The lower arm of a palletizing robot is a welded square steel tube, 90 mm across with a 5 mm wall and 10 mm outer corners. Its upper end is open and needs closing against cardboard dust. Two fork plates lie on opposite sides of the tube, 90 mm apart, and run on past its end to the elbow axis, 164 mm further. Last of all, two seats for the elbow's stop pads are welded in between the fork plates. They lean together like a roof over the tube's end, and their lower edges come to 5.6 mm from it. When the robot's waist stops they push the tube's end sideways, so it should be kept square. The arm is painted after welding and works indoors. One per robot makes 200 a year.

A flat plate welded over the tube's end both shuts out dust and ties the four walls together, which stops the open end from racking into a diamond.

It is S235 like the tube, so it welds without trouble, and 5 mm thick to match the wall. That leaves 0.6 mm under the pad seats, so the cap can't be thicker and no weld may stand above its face. The outline is 88 mm square with 9 mm corners. That is 1 mm inside the tube all round: the plate stays clear of the fork plates without fitting, still covers 4 mm of each 5 mm wall, and leaves a small step for the weld. It is welded on before the fork plates, as no torch reaches down the 1 mm slot beside them, and on their two sides the bead is ground flush with the tube. A 6 mm hole in the middle vents the tube; it lies under the roof of the pad seats, where little dust reaches it. Laser cutting makes outline and hole in one go, and the cap needs no machining.

The model, in OpenSCAD:

```openscad
// Arm cap.

$fn = 96;

TUBE_W = 90;
TUBE_R = 10;
ARM_CAP_T = 5;

eps = 0.01;

module rounded(w, h, r) {
    offset(r) square([w - 2 * r, h - 2 * r], center = true);
}

difference() {
    linear_extrude(ARM_CAP_T) rounded(TUBE_W - 2, TUBE_W - 2, TUBE_R - 1);
    translate([0, 0, -eps]) cylinder(d = 6, h = ARM_CAP_T + 2 * eps);  // vent
}
```
